- Sets the opening pressure of a jack's overload valve and closes its bore.
- Datum: the faced mouth. The bore is 13 mm wide for 7 mm, then M12 × 1 to 16.8 mm deep.
- A spring of 8.5 mm outside diameter bears on the inner end, 13.8 mm deep when set. It pushes with 164 N at 335 bar and changes by 50 N per millimetre.
- Inside the spring a pin stands 1 mm off the screw's end; that gap is the valve's lift.
- The oil behind the screw is at reservoir pressure and must not leak.
- Set once on a test bench, then locked; nothing should stand out where it can be knocked or turned by hand.
- 1,500 a year.

The seat is 4.9 mm², so 50 N per millimetre means about 100 bar for each turn of the 1 mm thread. A tenth of a turn is 10 bar, fine enough to set on a load cell.

The screw is turned from C45 bar and zinc-plated. It is 13.8 mm long, so it lies flush with the mouth when set, and only a 5 mm hexagon key can turn it. Its flat inner end bears the spring and stops the pin.

Behind 8 mm of thread, relieved at its end, comes a 12.9 mm land with an O-ring groove 2 mm wide. The ring seals in the plain 13 mm bore and stays sealed while the screw is adjusted, which a washer under a head would not.

The land could still move in by 1.2 mm, more than the valve's 1 mm of lift. Screwed right home, it would block the valve. That is why the setting has to be locked after the test.

The part in FreeCAD (millimetres):

```python
"""Overload screw. z = 0 is its inner end and z points out of the bore; when set, the faced mouth is at z = SCREW_DEPTH."""

import FreeCAD as App
import Part
from FreeCAD import Vector
from math import cos, hypot, pi, radians, sin, sqrt, tan

POINT = tan(radians(31))  # height of a drill's point over its radius
OVERLOAD_DEPTH = 31.5
KEY = 5
KEY_L = 3.5
OVERLOAD_SPRING = dict(wire=1.6, outer=8.5, active_coils=4, free_length=15.75, fitted_length=12.5)  # 165 N on the ball; its screw sets it
OVERLOAD_BALL = 4
OVERLOAD_SEAT_D = 2.5
HOLDER_T = 2.5
DIMPLE = 1.2
SCREW_M, SCREW_BORE, SCREW_BORE_L, SCREW_SET = 12, 13, 7, 0.7
OVERLOAD_CENTRE = OVERLOAD_DEPTH - sqrt(OVERLOAD_BALL**2 - OVERLOAD_SEAT_D**2) / 2
HOLDER_DEPTH = OVERLOAD_CENTRE - OVERLOAD_BALL / 2 * hypot(1, POINT) + DIMPLE
SCREW_DEPTH = HOLDER_DEPTH - HOLDER_T - OVERLOAD_SPRING["fitted_length"]


def end(d, z, chamfer, way=1):
    """The two corners of a chamfered end at z; way is 1 at a piece's top and -1 at its foot."""
    return [(d, z - way * chamfer), (d - 2 * chamfer, z)][::way]


SCREW_D = SCREW_BORE - 0.1
SCREW_LAND = SCREW_DEPTH - SCREW_BORE_L + 0.5 + SCREW_SET
SCREW = [*end(SCREW_M, 0, 0.7, -1), (SCREW_M, SCREW_LAND), (SCREW_D, SCREW_LAND), *end(SCREW_D, SCREW_DEPTH, 0.5)]
SCREW_GROOVES = [(SCREW_M - 1.5, SCREW_LAND - 1.5, 1.5), (SCREW_BORE - 2.4, SCREW_LAND + 1, 2)]


def turned(outline):
    points = [(0, outline[0][1]), *[(d / 2, z) for d, z in outline], (0, outline[-1][1])]
    wire = Part.makePolygon([Vector(x, 0, z) for x, z in points + points[:1]])
    return Part.Face(wire).revolve(Vector(0, 0, 0), Vector(0, 0, 1), 360)


def key_hole(top):
    """A drilled hole with its point, down from top."""
    depth = KEY_L + 0.5
    return turned([(KEY, top + 1), (KEY, top - depth), (0.01, top - depth - KEY / 2 * POINT)])


def key_socket(top):
    r = KEY / cos(radians(30)) / 2
    corners = [Vector(r * cos(i * pi / 3), r * sin(i * pi / 3), top) for i in range(6)]
    return Part.Face(Part.makePolygon(corners + corners[:1])).extrude(Vector(0, 0, -KEY_L))


body = turned(SCREW)
for d, z, width in SCREW_GROOVES:
    ring = Part.makeCylinder(SCREW_D, width, Vector(0, 0, z)).cut(Part.makeCylinder(d / 2, width, Vector(0, 0, z)))
    body = body.cut(ring)

result = body.cut(key_hole(SCREW_DEPTH)).cut(key_socket(SCREW_DEPTH)).removeSplitter()
Part.show(result)
```
